- Job: on a palletizing robot, pass the shoulder reducer's torque to a rod that moves the upper arm.
- Datum: shoulder axis and the arm's middle plane.
- Reducer output, 160 mm right of the plane: 296 mm face, 100 mm pilot 8 mm long, twelve M16 screws on a 220 mm circle.
- Bearing 280 x 350 x 33 mm, from that face inward; the lower arm's right leg rides on it.
- Rod pin: parallel to the axis, 500 mm from it. Rod eye and washers fill 36 mm each side of the plane; outside them sit an 80 mm pin head and an 80 mm bush. The rod itself, 90 mm deep and 54 mm thick, swings from 20° to 160° to the crank.
- Room: 110 mm each side of the plane, except at the hub.
- Load: 12,250 Nm at peak; 72 kN along the rod.
- Two 63 mm dampers, 50 mm right of the plane, pass three times peak torque: at −21°, 245 mm from the axis; at +121°, on an upright face 81 mm behind and 200 mm below it. At 0° the rod pin is level behind the axis.
- Gauge pin for zeroing: 12 mm, parallel to the axis, from the frame on the right; at 0° it enters the crank 345 mm behind the axis and 50 mm below it.
- 300 a year.

The torque enters 160 mm to the side, but the rod pulls in the middle plane. The crank therefore has to step sideways between a wide hub and a fork. A sand casting in ductile iron forms that in one piece, with the fork's slot cored.

The hub is a cup. A room about 212 mm across lightens it and leaves a 42 mm floor, enough for M16 threads 28 mm deep. Its outside is ground for the 280 mm bearing.

A 54 mm web, with a rib on its right side, leads to the fork. The rib ends 102 mm from the middle plane, 8 mm inside the limit. The fork's cored slot is 77 mm wide, so the 72 mm stack never touches a cast face. Both 80 mm seats are ground in line, because head and bush must hold one straight pin.

The web's underside lands on one damper. A nose on the hub lands on the other.

The part in CadQuery (millimetres):

```python
"""Crank."""

import math
import cadquery as cq

SHOULDER = (300, 800)
CRANK = 500
DRAFT, STOCK = 1.5, 4
LEAD_IN = 0.8
SLIP = 0.04
GAUGE = 12  # each axis is zeroed by a gauge pin of this size, pushed through a reamed hole in each of its two links
POINT = 0.364  # slope of a drill's point
CRANK_DAMPER = (63, 16)
NOSE_ANGLE, NOSE_SEAT = 121, (203, 600)  # axis 3 where the nose on the crank's hub lands on a second damper, and that damper's seat on the frame
NOSE = [(8, 100, 8), (8, -6, 8), (30, -12, 8), (100, 80, 8)]  # as it lands, from the middle of the damper's face
CRANK_GAUGE = (-345, -50)
OUTPUT_FACE, OUTPUT_D, OUTPUT_PCD, OUTPUT_PILOT = 160, 296, 220, 100
HUB_BEARING = (280, 350, 33)  # 61856
CLEVIS_IN = 36
CLEVIS_SLOT = 38.5
CLEVIS_OUT = 77
PIN_HEAD = 80
TAIL = (-CRANK, 0)
CRANK_PARTING, CRANK_LEVER = -58, [(*TAIL, 62), (-400, -50, 48), (-60, -45, 70), (-250, 190, -160)]


def at_y(point, y):
    return (point[0], y, point[1])


def tangents(circles):
    """The straight from each circle (x, y, radius) to the next, anticlockwise; a negative radius is a hollow."""
    lines = []
    for (x0, y0, r0), (x1, y1, r1) in zip(circles, circles[1:] + circles[:1]):
        turn = math.atan2(y1 - y0, x1 - x0) - math.acos((r0 - r1) / math.hypot(x1 - x0, y1 - y0))
        u, v = math.cos(turn), math.sin(turn)
        lines.append(((x0 + u * r0, y0 + v * r0), (x1 + u * r1, y1 + v * r1)))
    return lines


def outline(circles, y):
    lines = tangents(circles)
    wire = cq.Workplane("XZ", origin=(0, y, 0)).moveTo(*lines[0][0])
    for (_, b), (c, _) in zip(lines, lines[1:] + lines[:1]):
        wire = wire.lineTo(*b).tangentArcPoint(c, relative=False)
    return wire.close()


def side_slab(circles, y0, y1, edge, draft=DRAFT):
    """An outline drawn from y0 to y1, with draft, and a radius on its far edge."""
    slab = outline(circles, y0).extrude(y0 - y1, taper=draft)
    return slab.faces(">Y" if y1 > y0 else "<Y").edges().fillet(edge)


def turned(at, way, profile):
    """A profile of (radius, height) turned about the line through at that runs along y; way: 1 or -1."""
    return (
        cq.Workplane("XY", origin=at)
        .polyline([(r, way * h) for r, h in profile])
        .close()
        .revolve(360, (0, 0, 0), (0, 1, 0))
    )


def boss(at, way, d, height, edge=3, draft=DRAFT):
    """A cast boss that is d across at its top."""
    root = d / 2 + height * math.tan(math.radians(draft))
    body = turned(at, way, [(0, 0), (root, 0), (d / 2, height), (0, height)])
    if edge:
        body = body.faces(">Y" if way > 0 else "<Y").edges().fillet(edge)
    return body


def rod_y(point, d, y0, y1):
    return cq.Workplane("XZ", origin=at_y(point, y0)).circle(d / 2).extrude(y0 - y1)


def crank_nose():
    """Its outline, turned back from where it lands."""
    c, s = math.cos(math.radians(NOSE_ANGLE)), math.sin(math.radians(NOSE_ANGLE))
    face_x = NOSE_SEAT[0] - SHOULDER[0] + CRANK_DAMPER[1]
    face_z = NOSE_SEAT[1] - SHOULDER[1]
    return [
        ((face_x + x) * c - (face_z + z) * s, (face_x + x) * s + (face_z + z) * c, r)
        for x, z, r in NOSE
    ]


# casting
crank = boss((0, CRANK_PARTING, 0), -1, 294, OUTPUT_FACE + CRANK_PARTING + STOCK, 0)
crank = crank.union(boss((0, CRANK_PARTING, 0), 1, 298, 16, 6, 3))
for web in (CRANK_LEVER, crank_nose()):
    crank = crank.union(side_slab(web, CRANK_PARTING, -CLEVIS_OUT + 3, 6))
    crank = crank.union(side_slab(web, CRANK_PARTING, -20, 6))
crank = crank.union(side_slab([(*TAIL, 60), (-400, -50, 46), (-330, -62, 36)], CRANK_PARTING, CLEVIS_OUT - 3, 6))
crank = crank.union(side_slab([(-360, -30, 26), (-100, -45, 48)], CRANK_PARTING, -102, 10, 5))  # rib
for side in (1, -1):
    crank = crank.union(boss(at_y(TAIL, side * 60), side, 104, CLEVIS_OUT - 60, 2))
crank = crank.union(boss(at_y(CRANK_GAUGE, -72), -1, 28, 32))

# the cored slot and pin hole of the fork; nothing bears on its cast faces
slot = (
    outline(
        [(-590, -110, 10), (-470, -110, 10), (-380, -76, -48), (-270, 12, 10), (-270, 100, 10), (-590, 100, 10)],
        -CLEVIS_SLOT,
    )
    .extrude(-2 * CLEVIS_SLOT)
    .edges("not |Y")
    .fillet(6)
)
crank = crank.cut(slot).cut(rod_y(TAIL, PIN_HEAD - 2 * STOCK, -CLEVIS_OUT - 30, CLEVIS_OUT + 30))

# the cored hub
hub_room = boss((0, 20, 0), -1, 212, 138, 20, 3).union(
    rod_y((0, 0), OUTPUT_PILOT - 2 * STOCK, -OUTPUT_FACE - 40, 0)
)
crank = crank.cut(hub_room)

# face, bearing spigot, pilot bore and bolt ring for the shoulder reducer's output
mouth = (0, -OUTPUT_FACE, 0)
clear = (OUTPUT_D + 14) / 2
crank = crank.cut(rod_y((0, 0), 2 * clear, -OUTPUT_FACE, -OUTPUT_FACE - STOCK - 2))

r, depth = (HUB_BEARING[0] - SLIP) / 2, HUB_BEARING[2]
crank = crank.cut(
    turned(mouth, 1, [(r - LEAD_IN - 0.2, -0.2), (clear, -0.2), (clear, depth), (r, depth), (r, LEAD_IN)])
)

r = OUTPUT_PILOT / 2
crank = crank.cut(turned(mouth, 1, [(0, -0.2), (r + LEAD_IN + 0.2, -0.2), (r, LEAD_IN), (r, 10), (0, 10)]))

bolt = turned(mouth, 1, [(0, 0), (8, 0), (8, 28), (7, 28), (7, 35), (0, 35 + 7 * POINT)])  # M16
for k in range(12):
    angle = math.radians(15 + 30 * k)
    crank = crank.cut(bolt.translate((OUTPUT_PCD / 2 * math.cos(angle), 0, OUTPUT_PCD / 2 * math.sin(angle))))

# for the drive rod's pin and its bush
r, depth = PIN_HEAD / 2, CLEVIS_OUT - CLEVIS_IN
for side in (1, -1):
    crank = crank.cut(
        turned(
            at_y(TAIL, side * CLEVIS_OUT),
            -side,
            [(0, 0), (r + LEAD_IN, 0), (r, LEAD_IN), (r, depth), (0, depth)],
        )
    )

# holes by which the casting is screwed to its fixture
crank = crank.cut(
    cq.Workplane("XZ", origin=(0, -20, 0))
    .pushPoints([(x, -38) for x in (-190, -215, -240, -265)])
    .circle(4)
    .extrude(82)
)

# gauge pin
r = GAUGE / 2
crank = crank.cut(turned(at_y(CRANK_GAUGE, -104), 1, [(0, 0), (r, 0), (r, 20), (0, 20 + r * POINT)]))

result = crank
```
